A quarter-turn lock with a wing knob sits in a vehicle's door skin, which is 3 mm plastic with a plain round hole. The skin can't stop the lock's barrel from turning, so this part must.

Datum: the lock's axis.
- The barrel is threaded M20 and has two upright flats, 17 mm apart.
- A nut 30 mm across flats clamps this part against the skin from inside.
- An upright aluminium bar of the door's frame has its flat side 27.1 mm from the axis. It runs far past the lock above and below. The skin is held to it by M6 screws in 8 mm holes, so that the plastic can grow in the heat; the lock can therefore sit up to 1 mm nearer to the bar or farther from it.
- The other side is free.
- Hand torque on the knob: up to 5 N m, either way.
- Fitted by hand, without adjusting. Damp air.
- 200 a year.

The bar beside the lock is the only firm thing to push against. The plate is therefore made tall, with its long straight edge 1.2 mm from the bar, and so 25.9 mm from the axis. When the knob is turned, the edge touches near its upper or lower end, 46 mm from the axis, so 5 N m becomes about 110 N on the bar. A short plate would press harder and let the lock turn further.

The gap is that wide because the skin can bring the lock 1 mm nearer to the bar. A close gap of 0.15 mm would be 0.85 mm short of that, and the plate wouldn't always fit; with 1.2 mm, 0.2 mm is left. With the skin at its farthest the gap is 2.2 mm, and the plate turns by about 3° before it touches; the force on the bar stays at about 110 N.

The hole is a double D, 17.3 mm across its flats and 20.3 mm in diameter. That gives the barrel 0.15 mm a side, so it drops in by hand.

The plate is 100 mm high. On the free side it reaches 22 mm from the axis, past the nut's corners at 17.3 mm, and so spreads the nut's clamping over the plastic.

All of this is one flat outline. It is laser-cut from 3 mm S235, tumbled so that its edges don't score the skin, and zinc plated.

The part in build123d (millimetres):

```python
"""Lock plate. Its double-D hole keys the barrel, and its long edge soon meets the door's stile, so that neither can turn far."""

import math
from build123d import *

WALL = 3
NOSE = -1010
CROWN = 2700
TAIL = 985
LOCK_AT = (-245, 1150)
LOCK_FLATS, LOCK_PLAY, LOCK_PLATE = 17, 0.3, (22, 100, 3)  # across the barrel's flats; the plate's reach beyond the lock, its height and thickness
HINGE_Z = (850, 1450)
STILE = 20
STILE_X = -282
STILE_GAP = 1.2  # from the plate's long edge to the stile: the skin can bring the lock 1 nearer
BOND = 0.1  # glue line
Z = Vector(0, 0, 1)


def outline(points, radius=0):
    """A polygon with round corners; a point may carry a radius of its own."""
    turn = sum(a[0] * b[1] - a[1] * b[0] for a, b in zip(points, [*points[1:], points[0]]))
    face = Face(Wire.make_polygon([p[:2] for p in (points if turn > 0 else points[::-1])]))
    for p in points:
        if r := (p[2] if len(p) > 2 else radius):
            face = face.fillet_2d(r, [face.vertices().sort_by_distance((*p[:2], 0))[0]])
    return face


def oblong(w, h, radius=0, x=0, y=0):
    return outline([(x - w / 2, y - h / 2), (x + w / 2, y - h / 2), (x + w / 2, y + h / 2), (x - w / 2, y + h / 2)], radius)


def at(point, z=Z, x=None):
    """A place: its origin, and the ways in which its z and x point."""
    return (Plane(Vector(point), z_dir=Vector(z), x_dir=Vector(x)) if x else Plane(Vector(point), z_dir=Vector(z))).location


def on_crown(x, z, end=NOSE, lift=0.0):
    """A place on the crowned front or rear face, z outward."""
    normal = Vector(x / CROWN, math.copysign(math.sqrt(1 - (x / CROWN) ** 2), end))
    return at(Vector(0, end - math.copysign(CROWN, end), z) + normal * (CROWN + lift), normal, Z.cross(normal))


STILE_FRAME = on_crown(STILE_X, sum(HINGE_Z) / 2, TAIL, -WALL - BOND)
LOCK_FRAME = on_crown(*LOCK_AT, TAIL)

reach, high, t = LOCK_PLATE
stile = (LOCK_FRAME.inverse() * STILE_FRAME * Location((-STILE / 2, 0, 0))).position.X - STILE_GAP
with BuildPart() as lock_plate:
    with BuildSketch():
        add(oblong(stile + reach, high, 4, (stile - reach) / 2))
        with BuildSketch(mode=Mode.SUBTRACT):
            Circle(10 + LOCK_PLAY / 2)
            Rectangle(LOCK_FLATS + LOCK_PLAY, high, mode=Mode.INTERSECT)
    extrude(amount=t / 2, both=True)

result = lock_plate.part
```
